This shaft carries one drive wheel of a pallet truck and turns it from a differential. Along the axle, from the differential's middle, a side gear with a 20 mm keyed bore reaches from 8.5 to 68.5 mm, where the turning case ends. A 20 x 47 x 14 mm ball bearing lies between 72 and 86 mm, and the wheel's 20 mm keyed hub between 86 and 113.5 mm. The wheel must be held on endways and come off for service. It bears 1.8 kN at 94 mm and turns at up to 180 rpm. The shaft passes 75 N m at peak, or 120 N m when the other wheel has lost its grip. The truck maker needs 600 a year.

Torque through a keyed 20 mm shaft calls for a strong steel. Under a keyway about 16.5 mm of diameter is left, and 120 N m there gives 16 × 120,000 / (π × 16.5³) = 136 N/mm² in shear. 42CrMo4 bears that with room for shocks.

The shaft is turned, its keyways are milled and its bearing seat is ground to 20.01 mm for a press fit. The ends are slightly under 20 mm, so gear and wheel slide on. A 26 mm collar, 2.5 mm wide, fits between case and bearing and stays 1 mm clear of the case.

An M8 thread in the outer end clamps the wheel through a washer: hub, bearing ring and collar form one stack. The shaft ends at 112.5 mm, 1 mm inside the hub, so the washer presses on the hub and not on the shaft. The gear's key is 32 mm long, the wheel's 20 mm. The shorter one is the more heavily pressed, and the clamped hub relieves it.

The part in FreeCAD (millimetres):

```python
"""Half shaft. Runs in its wheel bearing and its side gear. Origin at the middle of the differential."""

import math
import FreeCAD as App
import Part
from FreeCAD import Vector

DIFFERENTIAL_HALF, DIFFERENTIAL_BORE = 68.5, (20, 60)
BALL_20 = (20, 47, 14)
WHEEL_KEY = (6, 6, 20)
SIDE_KEY = (6, 6, 32)
AXLE_STEP, AXLE_END, WHEEL_BORE = 86, 112.5, 20
AXLE_TAP = (8, 18)
PITCH = {3: 0.5, 4: 0.7, 5: 0.8, 6: 1, 8: 1.25, 10: 1.5, 12: 1.75}
DOWN = Vector(0, 0, -1)


def drill(body, d, point, way, depth):
    return body.cut(Part.makeCylinder(d / 2, depth, point, way))


def tap(body, d, point, way, depth, pitch=None):
    """Blind threads; the core hole goes three pitches deeper."""
    pitch = pitch or PITCH[d]
    body = drill(body, d, point, way, depth)
    return drill(body, d - pitch, point, way, depth + 3 * pitch)


def chamfered(points):
    """A turned profile (r, z); a third number breaks that corner."""
    out = []
    for before, p, after in zip([points[-1], *points], points, [*points[1:], points[0]]):
        if len(p) == 2:
            out.append(p)
            continue
        for q in (before, after):
            f = p[2] / math.dist(p[:2], q[:2])
            out.append((p[0] + (q[0] - p[0]) * f, p[1] + (q[1] - p[1]) * f))
    return out


def turn(profile):
    """Revolves a profile (r, z) about Z."""
    points = [Vector(r, 0, z) for r, z in chamfered(profile)]
    section = Part.Face(Part.makePolygon([*points, points[0]]))
    return section.revolve(Vector(0, 0, 0), Vector(0, 0, 1), 360)


def key_floor(d, key):
    """From the axis to the floor of a shaft's keyway to DIN 6885."""
    return d / 2 - {5: 3, 6: 3.5, 8: 4}[key[0]]


def cut_key_seat(body, d, key, z):
    x, r = key_floor(d, key), key[0] / 2
    low, high = z - key[2] / 2 + r, z + key[2] / 2 - r
    seat = Part.Wire([
        Part.LineSegment(Vector(x, r, low), Vector(x, r, high)).toShape(),
        Part.Arc(Vector(x, r, high), Vector(x, 0, high + r), Vector(x, -r, high)).toShape(),
        Part.LineSegment(Vector(x, -r, high), Vector(x, -r, low)).toShape(),
        Part.Arc(Vector(x, -r, low), Vector(x, 0, low - r), Vector(x, r, low)).toShape(),
    ])
    return body.cut(Part.Face(seat).extrude(Vector(d, 0, 0)))


JOURNAL = AXLE_STEP - BALL_20[2]
SHAFT_END, SHAFT_R = DIFFERENTIAL_HALF - DIFFERENTIAL_BORE[1] + 1, DIFFERENTIAL_BORE[0] / 2 - 0.015
HALF_SHAFT = [(0, SHAFT_END), (SHAFT_R, SHAFT_END, 1), (SHAFT_R, DIFFERENTIAL_HALF + 1), (13, DIFFERENTIAL_HALF + 1, 0.5), (13, JOURNAL, 0.5), (10.005, JOURNAL),
              (10.005, AXLE_STEP - 0.5), (WHEEL_BORE / 2 - 0.01, AXLE_STEP), (WHEEL_BORE / 2 - 0.01, AXLE_END, 0.5), (0, AXLE_END)]
AXLE_KEYS = [(WHEEL_BORE, WHEEL_KEY, (AXLE_STEP + AXLE_END) / 2), (DIFFERENTIAL_BORE[0], SIDE_KEY, SHAFT_END + 20)]

shaft = turn(HALF_SHAFT)
for d, key, z in AXLE_KEYS:
    shaft = cut_key_seat(shaft, d, key, z)
shaft = tap(shaft, AXLE_TAP[0], Vector(0, 0, AXLE_END), DOWN, AXLE_TAP[1])

result = shaft.removeSplitter()
Part.show(result)
```
